A mower with two driven wheels drags its tail over the lawn on this part, which also reports when the tail is lifted. Datum: ground under the axle; x forward, z up, mm.
- Carries 28 N at x ≈ −260 while sliding at 0.28 m/s, forward, backward and sideways, over grass, grit and paving edges.
- Seats against a flat underside at z = 31. Bosses hang 6 below it at (−242, 0) and (−283, ±11).
- Guided by 9.5 mm holes at (−250, ±58) and (−273, ±40), in collars from z = 31 to 38.
- Must fall 8 when lifted, then be held by 12 mm washers with 4.2 mm screws, fitted from above.
- A 4 N spring, 13 outside, 0.8 wire, 28 long when fitted, pushes it down at (−262, 0).
- Holds a magnet, 8 × 3, at (−283, 0), close under z = 31.
- Stays between x = −215 and −333.
- Always wet in use; 20,000 a year.

Sliding wear and low friction decide the material: HDPE, which also stays tough in the cold. It is moulded as an open tray with a 3 mm floor.

The sole is 144 × 45 mm. From it the front rises at about 44° and the rear at about 34°, up to z = 22, so that the skid climbs edges both forward and backing up.

Four posts, 8.6 mm at the top, reach z = 46. The collars end at 38, so a washer on each post allows exactly the 8 mm fall. Each post is also cored from below, up to 2.5 mm under the screw's hole, which avoids a thick lump of plastic. The posts' feet start at z = 2, inside the floor, which keeps the front two 0.4 mm behind the face of the front slope. From z = 1 they would stick out 0.65 mm forward through it, and catch grass and grit.

An 11 mm ring centres the spring, and ribs to both sides stiffen the floor there. The magnet presses into a seat 0.2 mm smaller than itself, with its face at z = 30.7. Two 5 mm drains empty the tray.

CAD program (CadQuery, mm):

```python
"""Skid."""

from math import hypot, radians, tan
import cadquery as cq

WALL = 3.0  # of the large mouldings
LEAD_IN = 0.4
SIDES = (-1, 1)  # right, left
UP, DOWN = (0, 0, 1), (0, 0, -1)
PILOT = {2.9: 2.3, 3.5: 2.8, 4.2: 3.3}
BOSS = {2.9: 6.2, 3.5: 7.4, 4.2: 8.6}
DRAIN_D = 5
BELLY_Z = 31
SKID_ROWS = [(31, [(-220, 107, 6), (-298, 107, 24), (-328, 48, 90)]), (22, [(-224, 104, 6), (-296, 104, 24), (-325, 46, 88)]),
             (0, [(-247, 72, 6), (-281, 72, 14), (-292, 34, 50)])]  # z, left half of the outline
SKID_SCREWS = [(-250, 58), (-273, 40)]  # the skid hangs on four posts
SKID_DROP = 8
SKID_COLLAR = 7
SKID_SPRING_X, SKID_SPRING = -262, (13, 0.8, BELLY_Z - WALL)  # outside, wire, fitted length; it presses with 4 N
LIFT_X = -283
MAGNET = (8, 3)
MAGNET_PRESS = 0.2  # more than its moulded seat scatters
SKID_DRAIN = (-276, 60)
POST_Z = BELLY_Z + SKID_COLLAR + SKID_DROP


def slope(angle):
    return tan(radians(angle))


def both(points):
    """Points of the left side, with their mirror images."""
    return [(x, side * y) for x, y in points for side in SIDES]


def outline(half, z):
    """A closed outline at height z from its left half, with rounded corners."""
    points = [(x, y, z) for x, y, _ in half] + [(x, -y, z) for x, y, _ in reversed(half)]
    wire = cq.Wire.makePolygon([cq.Vector(*p) for p in points], close=True)
    for x, y, r in half:
        corners = [v for v in wire.Vertices() if hypot(v.X - x, abs(v.Y) - y) < 1e-4]
        wire = wire.fillet2D(r, corners)
    return wire


def peg(at, d, length, way=UP, draft=0.5):
    """A round boss or core pin, d across at its foot and narrowing along its way."""
    return cq.Solid.makeCone(d / 2, d / 2 - length * slope(draft), length, cq.Vector(*at), cq.Vector(*way))


def post(at, d, length, way=UP, draft=0.5):
    """A boss that is d across at its free end, and widens along its way to the wall."""
    return peg(at, d, length, way, -draft)


def seat_bore(at, d, depth, draft=0.0):
    """A bore from its mouth down, with a lead-in."""
    r = d / 2
    return (
        cq.Workplane("XZ")
        .polyline([(0, 0), (r + LEAD_IN, 0), (r, -LEAD_IN), (r - depth * slope(draft), -depth), (0, -depth)])
        .close()
        .revolve(360, (0, 0), (0, 1))
        .translate(at)
    )


def pilot(at, size, depth):
    """The cored hole for a thread-forming screw."""
    return seat_bore(at, PILOT[size] + 0.1, depth, 0.5)


def spring_seat(z, length):
    """A ring that stands inside an end of the skid's spring."""
    d = SKID_SPRING[0] - 2 * SKID_SPRING[1] - 0.4
    at = (SKID_SPRING_X, 0, z)
    return cq.Workplane(obj=peg(at, d, length, UP, 2)).cut(post(at, d - 4, length))


def skid_form(inset=0.0):
    (top, first), middle, (_, last) = SKID_ROWS
    rows = [(top + inset, first, inset), (middle[0] + inset / 2, middle[1], 1.15 * inset), (inset, last, inset / 3)]
    wires = []
    for z, half, by in rows:
        (x0, y0, r0), (x1, y1, r1), (x2, y2, r2) = half
        wires.append(outline([(x0 - by, y0 - by, r0), (x1 + by / 2, y1 - by, r1), (x2 + by, y2, r2)], z))
    return cq.Workplane(obj=cq.Solid.makeLoft(wires, True))


def make_skid():
    """It carries the tail, and drops away from the belly when the mower is lifted."""
    front, top = SKID_ROWS[0][1][0][0], BELLY_Z - 0.3
    land = cq.Workplane("XY", origin=(front - 1, 0, BELLY_Z - 1.6)).box(2, 6, 1.6, centered=(True, True, False))
    skid = skid_form().union(land)  # with a land for the gate
    skid = skid.cut(skid_form(WALL))

    for x, y in both(SKID_SCREWS):
        skid = skid.union(cq.Workplane(obj=post((x, y, POST_Z), BOSS[4.2], POST_Z - 2, DOWN)))  # from below z = 1.6, the front feet would pierce the slope

    ribs = (
        cq.Workplane("XY", origin=(0, 0, 1))
        .pushPoints(both([(SKID_SPRING_X, 39)]))
        .rect(2.2, 54)
        .extrude(13, taper=0.5)
    )
    skid = (
        skid.union(spring_seat(WALL, 6))
        .union(cq.Workplane(obj=post((LIFT_X, 0, top), MAGNET[0] + 4, top - 1, DOWN)))
        .union(ribs)
    )

    for x, y in both(SKID_SCREWS):
        skid = skid.cut(pilot((x, y, POST_Z), 4.2, 17)).cut(peg((x, y, 0), 5.5, POST_Z - 19.5))

    skid = skid.cut(seat_bore((LIFT_X, 0, top), MAGNET[0] - MAGNET_PRESS, MAGNET[1]))
    skid = skid.cut(peg((LIFT_X, 0, top), MAGNET[0] - 1.2, top - WALL, DOWN))

    drains = cq.Workplane("XY", origin=(0, 0, -1)).pushPoints(both([SKID_DRAIN])).circle(DRAIN_D / 2).extrude(WALL + 2)
    return skid.cut(drains)


result = make_skid()
```
